- Plate that ties an electric motor's mount to a foam nacelle on a drone's wing. Two per aircraft, 4,000 a year.
- Datum: motor axis.
- Mount: 3 mm thick, held by four 2.9 x 9.5 mm tapping screws on a 41.2 mm circle, at 45° to the vertical, with 0.5 mm washers. Screw tips must not stand out behind.
- Cooling air comes through the mount by four 6 mm holes on a 24 mm circle, also at 45°. An 8 mm centre hole leaves the end of the motor's shaft free. More air passes round the mount's arms.
- Three motor leads cross the plate 21 mm below the axis.
- Nacelle here: 84 mm wide, its top 34 mm above the axis. The plate is inserted from below; a removable cover closes 37 mm below the axis.
- Thrust 22 N, torque 0.49 N m, and landing shocks.

Screws need something firmer than foam, and the load must then spread into foam. Plywood 8 mm thick does both: it holds tapping screws in 2.2 mm pilot holes and bonds well. Laser cutting makes every opening in one pass.

The thickness comes from the screw. A 9.5 mm tapping screw may be up to 10.3 mm long, and then reaches 10.3 - 3 - 0.5 = 6.8 mm into the plate, point included. From 6 mm plywood its tip could stand out by 0.8 mm, which the brief forbids; 8 mm keeps it 1.2 mm inside. The front face stays where it is, so the wing's designer is asked to make the plate's slot 2 mm wider toward the rear. Torque loads each screw with only 0.49 / (4 x 0.0206) = 6 N.

The upper edge is a 30 mm radius, which leaves 4 mm of foam to the nacelle's top. Below the axis the sides run straight down, 60 mm apart, so the plate slides up into its slot. It ends at 37 mm, where the cover shuts under it.

The mount's centre hole and four air holes are repeated. Three windows of 7 x 12 mm, below and on either side of the axis, pass the air that flows round the mount. The lowest also takes the leads.

The part in build123d (millimetres):

```python
"""Firewall. Its x points down. The motor's leads pass the lower window, and air all three."""

import math
from build123d import *

FIREWALL_T = 8  # the longest mount screw reaches 6.8 into it
PILOT = 2.2
MOTOR_Z = 169
NACELLE_COVER = (-64, 19, 34, 132)  # in the aircraft's axes, x forward and z up like MOTOR_Z: rear x, front x, half width, seat height
FIREWALL_R = 30
MOUNT_SCREW_R = 20.6
LEAD_R = 21
VENT_R, VENT_D, SHAFT_HOLE = 12, 6, 8  # air passes the motor's base, the mount and the firewall by the four vents


def polar(r, degrees):
    return r * math.cos(math.radians(degrees)), r * math.sin(math.radians(degrees))


def corners(a0, a1, b0, b1):
    return [(a0, b0), (a1, b0), (a1, b1), (a0, b1)]


def outline(points, r=0.0, grow=0.0):
    """A polygon, moved outward by grow, with its corners rounded."""
    p = [Vector(q) for q in points]
    if sum(a.cross(b).Z for a, b in zip(p, p[1:] + p[:1])) < 0:
        p.reverse()
    out = [(b - a).normalized().cross(Vector(0, 0, 1)) for a, b in zip(p, p[1:] + p[:1])]
    face = Face(Wire.make_polygon([q + (out[k - 1] + out[k]) * (grow / (1 + out[k - 1].dot(out[k]))) for k, q in enumerate(p)]))
    return face.fillet_2d(r + grow, face.vertices()) if r else face


def window(a0, a1, b0, b1, r=0.0):
    return outline(corners(a0, a1, b0, b1), r)


def plate(thick, faces, cuts=(), holes=()):
    with BuildPart() as piece:
        with BuildSketch():
            add(faces)
            if cuts:
                add(cuts, mode=Mode.SUBTRACT)
            for x, y, d in holes:
                with Locations((x, y)):
                    Circle(d / 2, mode=Mode.SUBTRACT)
        extrude(amount=thick, dir=(0, 0, 1))
    return piece.part


MOUNT_SCREWS, VENTS = ([polar(r, 45 + 90 * k) for k in range(4)] for r in (MOUNT_SCREW_R, VENT_R))

foot = MOTOR_Z - NACELLE_COVER[3]
faces = [Face(Wire.make_circle(FIREWALL_R)), window(0, foot, -FIREWALL_R, FIREWALL_R)]
windows = [Rot(0, 0, a) * window(LEAD_R - 4, LEAD_R + 3, -6, 6, 2) for a in (-90, 0, 90)]

result = plate(FIREWALL_T, faces, windows, [(0, 0, SHAFT_HOLE), *((*p, VENT_D) for p in VENTS), *((*p, PILOT) for p in MOUNT_SCREWS)])
```
